- Closes the free end of a turning cage that carries a paint roller cover. It also is one of the cage's two bearings.
- Datum: centre of its outer end face, z into the cage.
- Axle: 6 mm steel, tip at z = 4. A domed retaining cap on it, 15 mm across and 7 mm high, has its rim at z = 8.5, facing into the cage. The rim takes 80 N of thrust, after 0.5 mm of play.
- Four spring wires, 90 degrees apart, end at z = 6.5 on a 15.4 mm radius. Their ends are flats 1.0 mm thick (radially) and 4.9 mm wide. They must be held, not twist, and be free to tip 3.5 degrees, tips outward. Each pushes inward with up to 40 N.
- Beyond z = 18 the wires bow outward, so outside a 14 mm radius the part ends before that.
- Cover cores of 37.7 to 38.4 mm bore slide on over this end first.
- 45 N across the cap. Paint and rinsing water. 200,000 a year.

Everything here can face along the axle, so the cap is a polypropylene moulding from a straight-pull tool, with draft and no undercuts.

The cup is 37.5 mm across, 0.2 mm under the smallest core, and a 1.2 mm edge radius leads the core on. A recess 24.4 mm wide and 9 mm deep hides the retaining cap 1.5 mm below the face. Its floor is the thrust face, with about 3 MPa under the rim at 80 N.

Each wire stands on shoulders at z = 6.5, in a slot 3 mm deep. The slot is 4.7 mm wide, so it grips the flat by its edges. Radially it leaves 0.3 mm outside the flat, enough for 5 degrees of tip. The wire then bears on the slot's inner edge at z = 9.5, level with the 1.6 mm web behind it. Four ribs tie the ring to the hub.

The bore is 6.3 mm, straight for 5 mm and then eased. A small peg stands under each wire, clear of it.

CAD program (FreeCAD, mm):

```python
"""Outboard cap."""

import math

import FreeCAD as App
import Part
from FreeCAD import Vector

DRAFT = 0.75
TIGHT = 0.2  # interference of steel pressed into plastic
CAP_D = 37.5
CAP_L = 16
CAP_EDGE_R = 1.2
CAP_WALL, ROOT_R = 1.6, 0.5
RING_D, RING_PROUD = 27.5, 0.8
PEG, PEG_R, PEG_PROUD = 1.8, 12.6, 2.8
HUB_D, HUB_PROUD = 9.6, 2.3
HUB_BORE, BEARING_L = 6.3, 5
RIB_T, RIB_TOP = 1.2, 14
SOCKET_T, SOCKET_W, SOCKET_Z, SEAT_L, LEAD_IN, POCKET_W = 5, 7.5, 6.5, 3, 1.5, 2.5
ROCK = 0.3  # room outside each wire's end, which tips on the edge of its seat as the wire bends
RECESS_D, RECESS_L = 24.4, 9  # room for the retaining cap
WIRES = 4
WIRE_D = 2.5
WIRE_END_R = 15.4
FLAT_T = 0.4 * WIRE_D
FLAT_W = 1.96 * WIRE_D


def drafted_disc(radius, z, height, draft=DRAFT):
    """A round boss on the z axis that narrows upward, or widens if draft is negative."""
    top_radius = radius - height * math.tan(math.radians(draft))
    return Part.makeCone(radius, top_radius, height, Vector(0, 0, z))


def drafted_block(length, width, z, height):
    """A rectangular boss centred on the z axis that narrows upward."""
    x, y = length / 2, width / 2
    inset = height * math.tan(math.radians(DRAFT))
    # a wedge narrows along y, so it is stood up
    block = Part.makeWedge(
        -x, 0, -y, -y + inset, -x + inset, x, height, y, y - inset, x - inset
    )
    return block.rotated(Vector(0, 0, 0), Vector(1, 0, 0), 90).translated(Vector(0, 0, z))


def rectangle(length, width, z):
    """A rectangular wire centred on the z axis."""
    x, y = length / 2, width / 2
    return Part.makePolygon(
        [Vector(-x, -y, z), Vector(x, -y, z), Vector(x, y, z), Vector(-x, y, z), Vector(-x, -y, z)]
    )


def at_wires(shape, radius):
    """Copies of a shape, one for each wire, at a radius from the z axis."""
    first = shape.translated(Vector(radius, 0, 0))
    return [
        first.rotated(Vector(0, 0, 0), Vector(0, 0, 1), i * 360 / WIRES) for i in range(WIRES)
    ]


def circular_edges(shape):
    return [e for e in shape.Edges if isinstance(e.Curve, Part.Circle)]


def wire_slot():
    """The opening for one wire's end, centred on the z axis."""
    slot_t, seat_w = FLAT_T + ROCK, FLAT_W - TIGHT
    flare = 2 * LEAD_IN * math.tan(math.radians(20))
    draw = 2 * (SOCKET_Z - CAP_WALL) * math.tan(math.radians(DRAFT))
    # they grip the wires' flats by the edges only
    seat = Part.makeBox(slot_t, seat_w, SEAT_L, Vector(-slot_t / 2, -seat_w / 2, SOCKET_Z))
    lead_in = Part.makeLoft(
        [
            rectangle(slot_t, seat_w, SOCKET_Z + SEAT_L),
            rectangle(slot_t + flare, seat_w + flare, SOCKET_Z + SEAT_L + LEAD_IN),
        ],
        True,
        True,
    )
    # cored out between the shoulders that the wires stand on
    pocket = Part.makeLoft(
        [
            rectangle(slot_t - draw, POCKET_W - draw, CAP_WALL),
            rectangle(slot_t, POCKET_W, SOCKET_Z),
        ],
        True,
        True,
    )
    return seat.fuse(lead_in).fuse(pocket)


def cap_body(web_z, hub_top):
    """The cap before its recess is cut. The closed face is z = 0, and the hub stands on a web at web_z."""
    web_top = web_z + CAP_WALL

    # cup
    cap = drafted_disc(CAP_D / 2, 0, CAP_L)
    cap = cap.cut(drafted_disc(CAP_D / 2 - CAP_WALL, CAP_WALL, CAP_L, -DRAFT))

    # inner ring
    cap = cap.fuse(drafted_disc(RING_D / 2, CAP_WALL, CAP_L + RING_PROUD - CAP_WALL))
    cap = cap.cut(drafted_disc(RING_D / 2 - CAP_WALL, web_top, CAP_L, -DRAFT))

    # hub
    cap = cap.fuse(drafted_disc(HUB_D / 2, web_top, hub_top - web_top))
    roots = [
        e for e in circular_edges(cap) if CAP_WALL / 2 < e.Curve.Center.z < web_top + ROOT_R
    ]
    cap = cap.makeFillet(ROOT_R, roots)

    # ribs from hub to ring
    for length, width in ((2 * PEG_R, RIB_T), (RIB_T, 2 * PEG_R)):
        cap = cap.fuse(drafted_block(length, width, web_top, RIB_TOP - web_top))

    # a peg stands under each wire, clear of it
    peg = drafted_block(PEG, PEG, web_top, CAP_L + PEG_PROUD - web_top)
    cap = cap.multiFuse(at_wires(peg, PEG_R))

    # sockets between ring and skirt
    socket = drafted_block(SOCKET_T, SOCKET_W, CAP_WALL, SOCKET_Z + SEAT_L + LEAD_IN - CAP_WALL)
    cap = cap.multiFuse(at_wires(socket, WIRE_END_R))
    for slot in at_wires(wire_slot(), WIRE_END_R + ROCK / 2):
        cap = cap.cut(slot)

    # a plain bearing, eased toward the hub's end
    bore_z = web_z + BEARING_L
    cap = cap.cut(drafted_disc(HUB_BORE / 2, bore_z, CAP_L, -DRAFT))
    return cap.cut(Part.makeCylinder(HUB_BORE / 2, CAP_L, Vector(0, 0, bore_z - CAP_L)))


cap = cap_body(RECESS_L, CAP_L + HUB_PROUD)
cap = cap.cut(drafted_disc(RECESS_D / 2, 0, RECESS_L))
recess_edges = [
    e
    for e in circular_edges(cap)
    if e.Curve.Center.z < RECESS_L + 0.1 and abs(e.Curve.Radius - RECESS_D / 2) < 0.2
]
cap = cap.makeFillet(ROOT_R, recess_edges)
closed_face_edges = [e for e in circular_edges(cap) if abs(e.BoundBox.ZMax) < 0.01]
rim = max(closed_face_edges, key=lambda e: e.Curve.Radius)
cap = cap.makeFillet(CAP_EDGE_R, [rim])  # leads the cover on

result = cap
Part.show(result)
```
